- Underside and carrier of a palm-sized indoor toy quadcopter. Heights are from the table, plan positions from the centre, tail at +x; mm.
- Motors: four upright cans, 6 x 15, 37.5 out on the diagonals, undersides at 7.6; they need air.
- Cell: 27 x 17.5 x 6, central, underside at 6.4.
- Board: underside at 14.6; 1.4 x 5 screws at (-4.2, 11.5) and (0, -11.5); 1.3 pin holes at (±4.2, -12). Its 9.6 wide tail ends at x = 17.6, with a switch knob below and a charging socket on top, 7.65 wide over its ears.
- Upper shell: meets at 16 on an X outline with a 31.2 waist; 3.0 screw bosses 22.9 out; latch bars outboard of each motor, 5.7 from its axis, top edges at 13.5.
- Light guides: 2.1 over their ribs, 15.2 out, 3.0 heads seating at 4.2.
- Leads: two of 0.6 per motor, passing the screws.
- Load: 12.5 N up on each foot.
- 100,000 a year.

One piece has to place motors, cell, board and cover, so I mould it in ABS with 0.9 to 1.0 mm walls and a straight pull.

- Each pod is a foot and a motor seat. Four ribs, 5.9 mm across, grip the 6.0 mm can, and their ledges carry it at 7.6 mm. Three notches in the foot let air in.
- A duct on each pod's inboard side takes the leads up to the arm. A 5 mm sleeve takes each screw boss and keeps the leads from being trapped under it.
- The bay's floor is closed under the cell. Ribs beside the cell fence it in and carry the board, with two screw posts and two 1.1 mm pins.
- Each light guide has a 2.0 mm hole in a 3.8 mm boss below the floor, so its head bears on the shell.
- A barb outboard of each pod, with its underside at 13.6 mm, catches the latch bar with 0.1 mm of play.

The model, in FreeCAD:

```python
"""Lower shell."""

import math
import FreeCAD as App
import Part
from FreeCAD import Vector

DIAGONAL = 75
ARM = DIAGONAL / 2
ROTORS = {"front left": 225, "front right": 135, "rear right": 45, "rear left": 315}  # bearing of each arm
ARMS = tuple(ROTORS.values())
SEAM = 16
WALL = 1.0
DRAFT = 1.5
WAIST, WAIST_R = 15.6, 13  # centre to the hollow of each flank, and its radius
FLANK_ANGLE = 34.5  # of the arms' sides, to the craft's axes
END_X = 17.6  # nose and tail faces
COLLAR_D = 11.2
CAP_Z = 23.8
HOOD_L = 8
PORT_W, PORT_X = 4.8, 15.4  # notch for the switch's knob and the charging socket, whose mouth is flush with the tail
PORT_PLAY = 0.2  # round the socket's ears and the board's tail, where they pass through the wall
LATCH_WINDOW = 3.6
LATCH_Z = (12.4, 13.5, 19.4)
LATCH_BARB = 0.35
LOOP_GAP = 0.1
CATCH_PLAY = 0.1  # between bar and barb
LATCH_R = COLLAR_D / 2 + LOOP_GAP
STEPS, STEP_EDGE = [(24.3, 13.3), (21.5, 12.1)], 0.5  # belly: reach along an arm, underside
BAY_L, BAY_W, BAY_Z, BAY_R, BAY_EDGE = 30.2, 28.2, 5.4, 2.5, 1.4
NOSE_W, NOSE_Z, NOSE_R = 12.6, 6.2, 1.3
NOSE_LINE_Z, NOSE_STEP = 13, 0.1  # a fine step across the nose
POD_D, POD_NECK_Z, COLLAR_Z = (8.8, 9.4), 12.2, 14  # diameter at the foot and at the neck
POD_WALL = 0.9
DUCT_W, DUCT_REACH, DUCT_Z = 3.5, 6.6, 2.6
NOTCH_W, NOTCH_Z, NOTCH_R = 2.2, 4.4, 0.9
SLOT_AT, SLOT_W, SLOT_Z = 19.7, 1.3, 13.3  # slots in the belly's edge, which let the air in; the floor under the cell is shut
SCREW_AT, WELL_D = 22.9, 3.2
SLEEVE_D, SLEEVE_H, SLEEVE_PLAY = 5, 1.8, 0.15  # a sleeve round each shell screw takes the upper shell's boss and keeps the motor leads off it
LIP_REACH, LIP_T, LIP_H, LIP_PLAY = 31, 0.9, 0.7, 0.15
RIB_T, LEDGE_R = 0.9, 2.2
GUIDE_AT, GUIDE_Y, GUIDE_L, GUIDE_Z = 29, 1.2, 2, 17.4  # ribs that hold the motor leads in the arm and against the sleeve
SCREW_L = 5
PILOT_D, CLEAR_D, BOSS_D = 1.1, 1.6, 3.0
MOTOR_D = 6
MOTOR_L = 15
MOTOR_GRIP, MOTOR_PLAY = 0.1, 0.2  # tight between the pod's ribs; free in the cap, across and endwise
MOTOR_Z = CAP_Z - WALL - MOTOR_PLAY - MOTOR_L
CELL = (27, 17.5, 6)  # pouch size 601725 with its protection board and tape; it has 1 mm to swell under the board's parts
CELL_PLAY = 0.25
CELL_Z = BAY_Z + WALL
FOAM_SQUEEZED = 2.2
BOARD_Z, BOARD_T = CELL_Z + CELL[2] + FOAM_SQUEEZED, 0.8
BOARD_TOP = BOARD_Z + BOARD_T
TAIL_W = 9.6
REST_X = 4.2
POST_Y = 11.5
PIN_Y = 12
PIN_D = 1.1
POSTS = [(-REST_X, POST_Y), (0, -POST_Y)]  # the antenna lies beside the first
RESTS = [(REST_X, 1), (REST_X, -1), (-REST_X, -1)]  # x, side
PINS = [(REST_X, -PIN_Y), (-REST_X, -PIN_Y)]
SWITCH = (2.6, 6.7, 1.4)
LEAD_D = 0.6
LAMP_AT = 15.2
LAMP_D = 2
LAMP_OUT = 2.2
LAMP_HEAD, LAMP_BOSS_D = (3, 1), 3.8  # the head bears on a boss under the floor, which takes a push from outside
LAMP_SEAT_Z = BAY_Z - LAMP_OUT + LAMP_HEAD[1]


def turn(angle):
    """A turn about z."""
    return App.Placement(Vector(0, 0, 0), App.Rotation(Vector(0, 0, 1), angle))


def on_arm(bearing, along, across=0, z=0):
    """A place along an arm, with x pointing outward."""
    return turn(bearing) * App.Placement(Vector(along, across, z), App.Rotation())


PODS = [on_arm(a, ARM) for a in ARMS]


def placed(shape, place):
    return shape.transformed(place.toMatrix())


def joined(shape, parts):
    """A shape with further parts fused to it."""
    return shape.fuse(parts).removeSplitter()


def upright(points, y=0):
    """A face parallel to the XZ plane from its (x, height) outline."""
    return Part.Face(Part.makePolygon([Vector(x, y, z) for x, z in points + points[:1]]))


def turned(points):
    """A solid about z from its (radius, height) outline."""
    return upright(points).revolve(Vector(0, 0, 0), Vector(0, 0, 1), 360)


def arc(centre, radius, start, end):
    """An arc in the XY plane between two angles."""
    angles = [math.radians(a) for a in (start, (start + end) / 2, end)]
    return Part.Arc(*[centre + Vector(radius * math.cos(a), radius * math.sin(a), 0) for a in angles])


def closed(curves):
    """A closed wire of curves, with a line from each to the next."""
    edges = []
    for curve, following in zip(curves, curves[1:] + curves[:1]):
        edges += [curve.toShape(), Part.makeLine(curve.EndPoint, following.StartPoint)]
    return Part.Wire(edges)


def drafted(outline, z0, z1, draft=DRAFT):
    """An outline at z0, drawn to z1 and narrowing on the way; outline: a function that gives the wire for an inset."""
    narrowing = abs(z1 - z0) * math.tan(math.radians(draft))
    wires = [outline(0).translated(Vector(0, 0, z0)), outline(narrowing).translated(Vector(0, 0, z1))]
    return Part.makeLoft(wires, True, True)


def rectangle(length, width, radius=0):
    """A rectangle's outline, as a function of its inset."""
    def outline(inset):
        x, y = length / 2 - inset, width / 2 - inset
        if not radius:
            return Part.makePolygon([Vector(x, y, 0), Vector(-x, y, 0), Vector(-x, -y, 0), Vector(x, -y, 0), Vector(x, y, 0)])
        r = radius - inset
        corners = [(1, 1, 0), (-1, 1, 90), (-1, -1, 180), (1, -1, 270)]
        return closed([arc(Vector(i * (x - r), j * (y - r), 0), r, a, a + 90) for i, j, a in corners])
    return outline


def tub(length, width, radius, z0, z1, edge):
    """A drafted box from z0 to z1, with round corners and round edges at z1."""
    box = drafted(rectangle(length, width, radius), z0, z1)
    return box.makeFillet(edge, [e for e in box.Edges if abs(e.CenterOfMass.z - z1) < 0.01])


def plan(inset=0, reach=ARM):
    """The X that both shells share at the seam, with its arms cut off at reach."""
    slope = math.radians(FLANK_ANGLE)
    corner = WAIST + WAIST_R - (WAIST_R + inset) / math.cos(slope)
    x = (reach * math.sqrt(2) - corner) / (1 + math.tan(slope))
    y = reach * math.sqrt(2) - x
    curves = []
    for k in range(4):
        rotation = App.Rotation(Vector(0, 0, 1), 90 * k)
        centre = rotation.multVec(Vector(0, WAIST + WAIST_R, 0))
        curves.append(arc(centre, WAIST_R + inset, 90 * k - 90 + FLANK_ANGLE, 90 * k - 90 - FLANK_ANGLE))
        curves.append(Part.LineSegment(rotation.multVec(Vector(-x, y, 0)), rotation.multVec(Vector(-y, x, 0))))
    return closed(curves)


def barb(reach, width, z, height):
    """A catch on the +x side of a collar: flat underneath, with a ramp above."""
    root = COLLAR_D / 2 - 0.3
    ring = turned([(root, z), (reach, z), (reach, z + 0.4), (root, z + height)])
    return ring.common(Part.makeBox(2 * reach, width, z + height, Vector(0, -width / 2, 0)))


def port(z0, z1, width=PORT_W):
    """An opening in the tail."""
    return Part.makeBox(5, width, z1 - z0, Vector(PORT_X, -width / 2, z0))


def lower_ports():
    """The knob's notch, and the ledges that carry the board's tail."""
    return [port(BOARD_Z - SWITCH[2], SEAM + 1), port(BOARD_Z, SEAM + 1, TAIL_W + 2 * PORT_PLAY)]


def pod_skin(inset=0):
    """One motor pod with its collar and wire duct."""
    thin, top = inset * POD_WALL / WALL, SEAM + 2 * inset
    foot, neck, collar = POD_D[0] / 2 - thin, POD_D[1] / 2 - thin, COLLAR_D / 2 - inset
    pod = turned([(0, inset), (foot - 0.4, inset), (foot, inset + 0.5), (neck, POD_NECK_Z + inset / 2), (neck + 0.2, POD_NECK_Z + inset / 2), (collar, COLLAR_Z + inset / 2), (collar + inset / 20, top), (0, top)])
    outline = rectangle(DUCT_REACH - inset, DUCT_W - 2 * thin, 0.9 - inset * 0.6)
    duct = drafted(outline, SEAM - WALL / 2 + 2.5 * inset, DUCT_Z + inset, 0.6)
    return joined(pod, [duct.translated(Vector(-(DUCT_REACH - inset) / 2, 0, 0))])


def belly_step(inset, lean, reach, top, z):
    """One step of the belly, with round corners and lower edges outside."""
    step = drafted(lambda d: plan(inset - lean + d, reach - inset - d), top, z + inset)
    if not inset:
        edges = []
        for e in step.Edges:
            c = e.CenterOfMass
            corner = c.z < top - 0.01 and math.hypot(c.x, c.y) > reach
            if c.z < z + 0.01 or corner:
                edges.append(e)
        step = step.makeFillet(STEP_EDGE, edges)
    return step


def lower_skin(inset=0):
    """The lower shell as a full body; with an inset, the room that far inside it, which runs past the seam."""
    top = SEAM + 2 * inset
    lean = (top - SEAM) * math.tan(math.radians(DRAFT))
    grow = 2 * (lean - inset)
    parts = [belly_step(inset, lean, reach, top, z) for reach, z in STEPS]
    if inset < WALL:
        parts.append(drafted(lambda d: plan(inset - lean + d, ARM - d), top, SEAM - WALL + inset))
    parts.append(tub(BAY_L + grow, BAY_W + grow, BAY_R - inset, top, BAY_Z + inset, BAY_EDGE - inset))
    parts.append(tub(2 * END_X + grow, NOSE_W + grow, NOSE_R - 0.6 * inset, top, NOSE_Z + inset, NOSE_R - 0.4 - 0.5 * inset))
    if not inset:
        hood = drafted(rectangle(HOOD_L, NOSE_W + 2 * NOSE_STEP, NOSE_R), SEAM, NOSE_LINE_Z)
        parts.append(hood.translated(Vector(HOOD_L / 2 - END_X - NOSE_STEP, 0, 0)))
    skin = parts[0]
    for part in parts[1:]:
        skin = joined(skin, [part])
    well = drafted(lambda d: well_outline(inset - d), BAY_Z + 6, SEAM - WALL + inset if inset < WALL else top + 1, 1)
    skin = skin.cut([placed(well, on_arm(a, SCREW_AT)) for a in ARMS])
    pod = pod_skin(inset)
    return joined(skin, [placed(pod, place) for place in PODS])


def well_outline(inset):
    """The recess for a shell screw's head, open toward the pod."""
    radius = WELL_D / 2 + inset
    return closed([arc(Vector(4, 0, 0), radius, -90, 90), arc(Vector(0, 0, 0), radius, 90, 270)])


def lower_windows():
    """Air notches in the pod feet and slots in the belly's edge."""
    x, height = POD_D[0] / 2 - POD_WALL - 0.6, NOTCH_Z + 1
    foot = (NOTCH_W + 0.1) / 2
    head = foot - height / math.tan(math.radians(89))
    points = [(-foot, 0), (foot, 0), (head, height), (-head, height), (-foot, 0)]
    notch = Part.Face(Part.makePolygon([Vector(x, y, z) for y, z in points])).extrude(Vector(3, 0, 0))
    notch = notch.makeFillet(NOTCH_R, [e for e in notch.Edges if e.CenterOfMass.z > height - 0.01 and e.BoundBox.XLength > 2])
    notch.translate(Vector(0, 0, -1))
    slots = [Part.makeBox(SLOT_W, 3.6, SLOT_Z - BAY_Z - 5, Vector(SLOT_AT - SLOT_W / 2, s * 7 - 1.8, BAY_Z + 5)) for s in (1, -1)]
    return [placed(notch, pod * turn(a)) for pod in PODS for a in (-90, 0, 90)] + [placed(slot, turn(a)) for a in ARMS for slot in slots]


def motor_rib():
    """One of four ribs that carry a motor on their ledges and grip its can with straight, flat faces."""
    grip, wall = (MOTOR_D - MOTOR_GRIP) / 2, POD_D[0] / 2 - POD_WALL / 2
    points = [(LEDGE_R - 0.1, WALL - 0.2), (wall - 0.3, WALL - 0.2), (wall + 0.2, POD_NECK_Z), (wall + 0.7, COLLAR_Z - 0.4), (grip + 0.5, COLLAR_Z - 0.4),
              (grip, COLLAR_Z - 1.4), (grip, MOTOR_Z), (LEDGE_R, MOTOR_Z)]
    rib = upright(points, -RIB_T).extrude(Vector(0, 2 * RIB_T, 0))
    return rib.common(drafted(rectangle(COLLAR_D, RIB_T + 0.2), 0, SEAM, 0.5))


def lips():
    """Lips along the arms, which locate the upper shell and fence the motor leads."""
    middle = Part.Face(rectangle(2 * STEPS[0][0], 2 * STEPS[0][0])(0)).rotated(Vector(0, 0, 0), Vector(0, 0, 1), 45)
    outline = Part.Face(plan(WALL + LIP_PLAY, LIP_REACH)).cut([Part.Face(plan(WALL + LIP_PLAY + LIP_T)), middle])
    result = []
    for face in outline.Faces:
        lip = face.translated(Vector(0, 0, SEAM - WALL / 2)).extrude(Vector(0, 0, LIP_H + WALL / 2))
        result.append(lip.makeChamfer(0.25, [e for e in lip.Edges if e.CenterOfMass.z > SEAM + LIP_H - 0.01]))
    return result


def make_lower_shell():
    shell = lower_skin().cut(lower_skin(WALL))
    shell = shell.cut(lower_windows())
    shell = shell.cut(lower_ports()).removeSplitter()
    # Seats for the light guides, with their lead-in from below
    seat = turned([(0, LAMP_SEAT_Z), (LAMP_BOSS_D / 2, LAMP_SEAT_Z), (LAMP_BOSS_D / 2 + 0.05, BAY_Z + WALL / 2), (0, BAY_Z + WALL / 2)])
    shell = joined(shell, [placed(seat, on_arm(a, LAMP_AT)) for a in ARMS])
    hole = turned([(0, LAMP_SEAT_Z), (LAMP_D / 2 + 0.15, LAMP_SEAT_Z), (LAMP_D / 2, LAMP_SEAT_Z + 0.15), (LAMP_D / 2, LAMP_SEAT_Z + 3 * WALL), (0, LAMP_SEAT_Z + 3 * WALL)])
    shell = shell.cut([placed(hole, on_arm(a, LAMP_AT)) for a in ARMS])
    catch = barb(LATCH_R + LATCH_BARB, LATCH_WINDOW - 0.4, LATCH_Z[1] + CATCH_PLAY, SEAM - LATCH_Z[1] - CATCH_PLAY)
    rib = motor_rib()
    shell = joined(shell, [placed(feature, pod) for pod in PODS for feature in (catch, *(placed(rib, turn(a)) for a in ARMS))])
    shell = joined(shell, lips())
    # The motor leads' way: between each screw's sleeve and a rib beside it, then between two ribs
    inner, outer, top = BOSS_D / 2 + SLEEVE_PLAY, SLEEVE_D / 2, SEAM + SLEEVE_H
    sleeve = turned([(inner, SEAM - 0.2), (outer, SEAM - 0.2), (outer - 0.03, top), (inner + 0.3, top), (inner, top - 0.5)])
    jaw = drafted(rectangle(GUIDE_L, RIB_T + 0.1), STEPS[0][1] + WALL - 0.2, GUIDE_Z, 0.6)
    jaw.translate(Vector(-0.2, outer + 2 * LEAD_D + (RIB_T + 0.1) / 2, 0))
    guide = drafted(rectangle(GUIDE_L, RIB_T + 0.1), SEAM - WALL / 2, GUIDE_Z)
    shell = joined(shell, [placed(feature, on_arm(a, SCREW_AT)) for a in ARMS for feature in (sleeve, jaw)])
    shell = joined(shell, [placed(guide, on_arm(a, GUIDE_AT, s * GUIDE_Y)) for a in ARMS for s in (1, -1)])
    # Posts for the board's screws, and ribs that carry the board and fence the cell
    floor, side = CELL_Z - 0.2, CELL[1] / 2 + CELL_PLAY
    post = turned([(0, floor), (BOSS_D / 2 + 0.15, floor), (BOSS_D / 2, BOARD_Z), (PILOT_D / 2 + 0.2, BOARD_Z), (PILOT_D / 2, BOARD_Z - 0.4), (PILOT_D / 2 - 0.04, BOARD_Z - SCREW_L), (0, BOARD_Z - SCREW_L)])
    shell = joined(shell, [post.translated(Vector(x, y, 0)) for x, y in POSTS])
    reach = BAY_W / 2 - 0.6
    rest = drafted(rectangle(PIN_D + 0.25, reach - side), floor, BOARD_Z, 0.5)
    shell = joined(shell, [rest.translated(Vector(x, s * (side + reach) / 2, 0)) for x, s in RESTS])
    fence = drafted(rectangle(RIB_T + 0.1, reach - side), floor, BOARD_Z - SCREW_L - 0.2, 0.5)
    shell = joined(shell, [fence.translated(Vector(x, math.copysign(side + reach, y) / 2, 0)) for x, y in POSTS])
    pin = turned([(0, BOARD_Z), (PIN_D / 2, BOARD_Z), (PIN_D / 2, BOARD_TOP + 0.2), (PIN_D / 2 - 0.3, BOARD_TOP + 0.6), (0, BOARD_TOP + 0.6)])
    shell = joined(shell, [pin.translated(Vector(x, y, 0)) for x, y in PINS])
    hole = Part.makeCylinder(CLEAR_D / 2, 2 * WALL, Vector(0, 0, SEAM - 2 * WALL))
    return shell.cut([placed(hole, on_arm(a, SCREW_AT)) for a in ARMS]).removeSplitter()


result = make_lower_shell()
Part.show(result)
```
